A motor's angle sensor is turned by hand to its electrical zero and must then stay there. Datum: the sensor's rear rim, square to the shaft axis.
- Sensor case: outside 36.8 mm, with a 0.5 mm chamfer round the rim's outer edge, bore 30 mm; windings and leads come out through the bore.
- Eight notches in the rim, 2 mm wide, evenly spaced, by which a tool turns the case. One must be in reach at any angle, with this piece in place.
- Four M3 threads on a 47 mm circle at 45°, in bosses whose faces lie 0.3 mm below the rim.
- Screws tightened to 0.5 N m; grip must last through heat and vibration.
- Room behind the rim: 8 mm, screw heads included.
- 20,000 a year.

Since the bosses stand 0.3 mm short, a plate across them bends before it touches them, and that bend is the clamping spring. I take 2 mm spring steel, stamped from hard strip. With M3 heads it stands 5 mm high. Whether it stays off the bosses at 0.5 N m is to be tested.

The plate is a ring 44 mm across with four ears for the screws. Its 31 mm hole clears the case's bore and leaves a flat 2.4 mm band of rim, inside the chamfer, to press on.

Two windows reach out to 38 mm, past the case's edge. Notches come every 45° and each window spans 56°, so there is always a whole notch in view. The windows' corners are rounded by 1 mm. Tumbling removes the burrs, and a phosphate coat with oil protects the steel.

CAD program (CadQuery, mm):

```python
"""Resolver clamp."""

import math
import cadquery as cq

DIAGONALS = (45, 135, 225, 315)
M3_HOLE = 3.4
CLAMP_CIRCLE = 47
CLAMP_EAR_D = 9
CLAMP_T = 2
CLAMP_HOLE = 31
CLAMP_D = 44
WINDOW_D = 38
WINDOW_ARC = 56


def polar(radius, degrees):
    return radius * math.cos(math.radians(degrees)), radius * math.sin(math.radians(degrees))


def diagonal(circle):
    return [polar(circle / 2, angle) for angle in DIAGONALS]


def on_circle(edge, radius):
    """The corners where other outlines meet a circle about the axis."""
    c = edge.Center()
    return abs(math.hypot(c.x, c.y) - radius) < 0.01 and min(abs(c.x), abs(c.y)) > 1


def clamp_opening():
    """The clamp's hole, with two windows over the resolver's rim."""
    return (
        cq.Workplane("XY")
        .circle(CLAMP_HOLE / 2)
        .extrude(CLAMP_T)
        .union(sector(WINDOW_D / 2, 0, WINDOW_ARC))
        .union(sector(WINDOW_D / 2, 180, WINDOW_ARC))
        .edges("|Z")
        .filter(lambda e: abs(e.Center().y) > 1)
        .fillet(CLAMP_T / 2)
    )


def sector(radius, middle, arc):
    return (
        cq.Workplane("XY")
        .lineTo(*polar(radius, middle - arc / 2))
        .threePointArc(polar(radius, middle), polar(radius, middle + arc / 2))
        .close()
        .extrude(CLAMP_T)
    )


ears = (
    cq.Workplane("XY")
    .polarArray(CLAMP_CIRCLE / 2 - CLAMP_EAR_D / 2, DIAGONALS[0], 360, 4)
    .slot2D(2 * CLAMP_EAR_D, CLAMP_EAR_D)
    .extrude(CLAMP_T)
)

plate = (
    cq.Workplane("XY")
    .circle(CLAMP_D / 2)
    .extrude(CLAMP_T)
    .union(ears)
    .edges("|Z")
    .filter(lambda e: on_circle(e, CLAMP_D / 2))
    .fillet(1.5)
    .cut(clamp_opening())
)

holes = (
    cq.Workplane("XY")
    .pushPoints(diagonal(CLAMP_CIRCLE))
    .circle(M3_HOLE / 2)
    .extrude(CLAMP_T)
)

result = plate.cut(holes)
```
